This part holds an electric screwdriver upright by its neck on a small vertical slide.

Datum: the driver's axis and the lower edge of the slide's plate. The neck is 32 mm in diameter and 10 mm long, under a 42 mm shoulder that sits level with that edge. The driver goes in from above and must come out for service without disturbing the slide. The plate is 8 mm thick, its middle 30 mm behind the axis; its lower edge has two M4 threads, 20 mm to either side.

A second driver hangs 66 mm to one side, so stay within 33 mm of the axis. A guide rail's face is 39 mm behind it. Below the edge, 20 mm is free.

The driver reacts with 1.5 N m about its axis and up to 86 N upwards. We need 120 a year.

The neck must be gripped hard enough not to turn: 1.5 N m at 16 mm radius is 94 N of friction, or about 127 N together with the 86 N of thrust. A split clamp does this with one screw and lets the driver out again.

It is cut from 10 mm 6061 plate, the full length of the neck, so that the shoulder rests on its top. A 3 mm slit runs from the 32 mm bore out through an ear at the front. An M4 screw crosses the ear 25.5 mm from the axis, through a clearance hole on one side into a thread on the other. It is reached from the side without touching the slide.

The body is 50 mm wide, which leaves 9 mm of metal beside the bore and room for the two 4.5 mm fixing holes. Its back ends 34 mm from the axis, flush with the plate. The inside corners at the ear are rounded to 4.5 mm. Only the cross hole is drilled afterwards, from both sides; then the clamp is tumbled and anodised.

The part in CadQuery (millimetres):

```python
"""Driver clamp."""

import cadquery as cq

PLATE_Y = 26
PLATE_T = 8
JAW_T = 10
DRIVER_PLATE = dict(screws=20)
DRIVER_NECK, CLAMP_SCREW_Y, CLAMP_EAR, CLAMP_SLIT = 32, -25.5, -31, 3
CLEARANCE = {3: 3.4, 4: 4.5, 5: 5.5, 6: 6.6, 8: 9}
MILL_R = 4.5


def patch(u, v):
    """A rectangle between two u and two v."""
    return (
        cq.Workplane("XY")
        .moveTo(sum(u) / 2, sum(v) / 2)
        .rect(abs(u[1] - u[0]), abs(v[1] - v[0]))
    )


def jaw_screws(plate):
    return [(x, PLATE_Y + PLATE_T / 2) for x in (-plate["screws"], plate["screws"])]


clamp = (
    patch((-25, 25), (-17, PLATE_Y + PLATE_T)).extrude(-JAW_T)
    .union(patch((-11, 11), (CLAMP_EAR, 0)).extrude(-JAW_T))
)

# Rounds the inside corners of a milled outline.
clamp = clamp.edges(
    cq.selectors.BoxSelector((-12, -18, -JAW_T), (12, -16, 0))
).fillet(MILL_R)

clamp = (
    clamp
    .cut(cq.Workplane("XY").circle(DRIVER_NECK / 2).extrude(-JAW_T))
    .cut(patch((-CLAMP_SLIT / 2, CLAMP_SLIT / 2), (CLAMP_EAR, 0)).extrude(-JAW_T))
)

# Clearance holes
clamp = clamp.cut(
    cq.Workplane("XY")
    .pushPoints(jaw_screws(DRIVER_PLATE))
    .circle(CLEARANCE[4] / 2)
    .extrude(-JAW_T)
)

# Clamp screw: clearance in one ear, tapped in the other
screw = cq.Workplane("YZ").center(CLAMP_SCREW_Y, -JAW_T / 2)
clamp = (
    clamp
    .cut(screw.circle(CLEARANCE[4] / 2).extrude(11))
    .cut(screw.circle(4 / 2).extrude(-11))
)

result = clamp
```
